Design the emergency stop key of a robotic lawn mower, the one people slap with the palm, at up to 100 N. Heights are above the circuit board's underside, and X and Y are from the key's spring axis. The panel around it is 3 mm thick with its top at 12; its opening is a trapezium with corners at (-17, ±28) and (20, ±15) and a rear edge bowed out to X -23. Two switches at (-2, ±13) lie under a soft mat, 1.3 mm thick, whose surface is at 5.6 and whose rim rises to the panel 1.5 mm outside the opening; each acts when the mat is pushed down 0.45 mm. On the axis a spring of 0.7 mm wire and 10.2 mm outside diameter, 17 mm long when free, stands at 2.4, round a 6.6 mm hole through mat and board. Below that hole is a firm stop at 0. Sun, rain, gloves; 20,000 a year.

Either switch must act on a crooked push, and a slap must not crush them. The key is moulded in ASA, which keeps its red in the sun, as a cap with a 2 mm top, standing 4 mm proud of the panel so that a palm finds it.

A flange 1.5 mm thick reaches 1.1 mm past the opening and holds the key under the panel against its spring. The cap has 0.25 mm of play all round.

Two pins hang over the switches, 0.5 mm above the mat. The switches act after 0.5 + 0.45 = 0.95 mm. A central post goes down through the hole to height 1.5, so it meets the firm stop after 1.5 mm, 0.55 mm later. The post then takes a slap on the axis: 100 N on its 17 mm² section is 6 MPa.

On the post alone, a slap to one side can still crush a switch. Struck 10 mm off the axis, the key rocks on its post, and the near pin puts up to 100 × 10 / 13 = 77 N on its switch, where many small switches stand only 30 to 50 N. The flange's far edge, 28 mm from the axis, ends the rocking only when that pin is down 1.5 × (28 + 13) / 28 = 2.2 mm, 1.25 mm after the switch has acted. So two feet stand under the side walls and flange at (-2, ±22), outside the pins, 12 mm long, 3.3 mm wide and reaching down to 7.0. The board's designer is asked for a hard pad under the mat below each, 14 × 4 mm along the side wall and up to 4.2; without it a foot finds only soft mat.

A foot presses the mat on its pad after 7.0 - 1.3 - 4.2 = 1.5 mm, just as the post lands. On a crooked push, with the far edge still up, the near pin is then down 1.5 × (28 + 13) / (28 + 22) = 1.2 mm, so its switch has acted. Of a slap 10 mm off the axis the foot bears up to 100 × 10 / 22 = 45 N, which squeezes a silicone mat of 50 Shore A by about 0.2 mm. The pin goes down 1.5 + 0.2 × 13 / 22 = 1.6 mm and squeezes the mat over its switch to about half its thickness. That takes about 4.5 MPa, or 20 N on the pin's 4.5 mm² tip, less than the 30 N that the weaker switches stand. A harder mat passes on more.

The post also runs through the spring and keeps it within 1.7 mm of its place. It is cored, so that its root sinks the top face less; its wall of 1.7 mm there and the pins' 2.6 mm roots can still leave faint marks on a 2 mm top.

CAD program (OpenSCAD, mm):

```openscad
/*
Stop key. The red key: a flange holds it under the panel. Two pins press two
switches through the mat, either of which stops the mower, with 0.55 to spare
before its post lands on the firm stop. Two feet outside the pins bear a crooked
slap, on hard pads under the mat. The circuit board's underside is at Z = 140
here, and the spring's axis at X = 42, Y = 0.
*/

$fn = 96;
eps = 0.01;

WALL = 3;
DRAFT = 0.8;
BEZEL_TOP = 152;
STOP_KEY = [[25, 28], [62, 15], 19];
STOP_AT = [42, 0];
STOP_SWITCHES = [[40, 13], [40, -13]];
STOP_TRAVEL = 1.5;
STOP_TOP = 156;
KEY_BOARD_Z = 140;
BOARD_T = 1.6;
SWITCH_H = 2.5;
MAT_T = 1.3;
MAT_GAP = 0.2;
STOP_FREE = 0.5;
STOP_PAD_TOP = 4.2;  // top of the board's hard pads, above its underside
STOP_FEET_L = 12;    // length of the feet over them
TRAY_Z = KEY_BOARD_Z + BOARD_T + SWITCH_H + MAT_GAP;

flange = BEZEL_TOP - WALL;
post = KEY_BOARD_Z + STOP_TRAVEL;
feet = KEY_BOARD_Z + STOP_PAD_TOP + MAT_T + STOP_TRAVEL;  // they press the mat on its pads just as the post lands

// A keypad outline: a trapezium with a bowed rear edge, grown all round.
// The inset draws the finished outline in, rounded corners and all.
module fan(shape, grow = 0, inset = 0) {
    rear = shape[0];
    front = shape[1];
    crown = shape[2];
    bow = rear.x - crown;
    bow_r = (rear.y * rear.y + bow * bow) / (2 * bow);
    half = asin(rear.y / bow_r);
    steps = 48;
    corner = 2.5 + max(grow, 0);

    offset(r = corner - inset)
        offset(delta = grow - corner)
            polygon(concat(
                [for (i = [0:steps])
                    let (a = half * (1 - 2 * i / steps))
                    [crown + bow_r * (1 - cos(a)), bow_r * sin(a)]],
                [[front.x, -front.y], [front.x, front.y]]
            ));
}

// A keypad outline raised from height root to height tip, narrowing as it goes,
// with its top edge rounded to radius edge.
module drafted(shape, grow, root, tip, draft = DRAFT, edge = 0) {
    steps = edge > 0 ? 24 : 1;
    centre = (tip - root - edge) * tan(draft) + edge / cos(draft);

    hull() {
        translate([0, 0, root - eps])
            linear_extrude(eps)
                fan(shape, grow);
        for (i = [0:steps]) {
            a = draft + (90 - draft) * i / steps;
            translate([0, 0, tip - edge + edge * sin(a) - eps])
                linear_extrude(eps)
                    fan(shape, grow, centre - edge * cos(a));
        }
    }
}

// Round bosses, or cored holes, along Z: d across at the tip and wider toward
// the root, which they overrun by eps.
module bosses(spots, root, tip, d, draft = DRAFT) {
    h = abs(tip - root) + eps;
    for (p = spots)
        translate([p.x, p.y, tip])
            rotate([root < tip ? 180 : 0, 0, 0])
                cylinder(h = h, r1 = d / 2, r2 = d / 2 + h * tan(draft));
}

module shell() {
    difference() {
        union() {
            drafted(STOP_KEY, -0.25, flange, STOP_TOP, draft = 0.6, edge = 1.8);
            translate([0, 0, flange - 1.5])
                linear_extrude(1.5)
                    fan(STOP_KEY, 1.1);
            // a band across the key, of which the hollow leaves a foot under each side wall
            translate([0, 0, feet])
                linear_extrude(flange - 1.5 - feet + eps)
                    intersection() {
                        fan(STOP_KEY, 1.1);
                        translate([STOP_SWITCHES[0].x, 0])
                            square([STOP_FEET_L, 80], center = true);
                    }
        }
        drafted(STOP_KEY, -2.2, feet, STOP_TOP - 2);
    }
}

union() {
    shell();
    difference() {
        bosses([STOP_AT], STOP_TOP - 2, post, 5.4);
        bosses([STOP_AT], post, STOP_TOP - 2, 2.4);
    }
    bosses(STOP_SWITCHES, STOP_TOP - 2, TRAY_Z + MAT_T + STOP_FREE, 2.4);
}
```
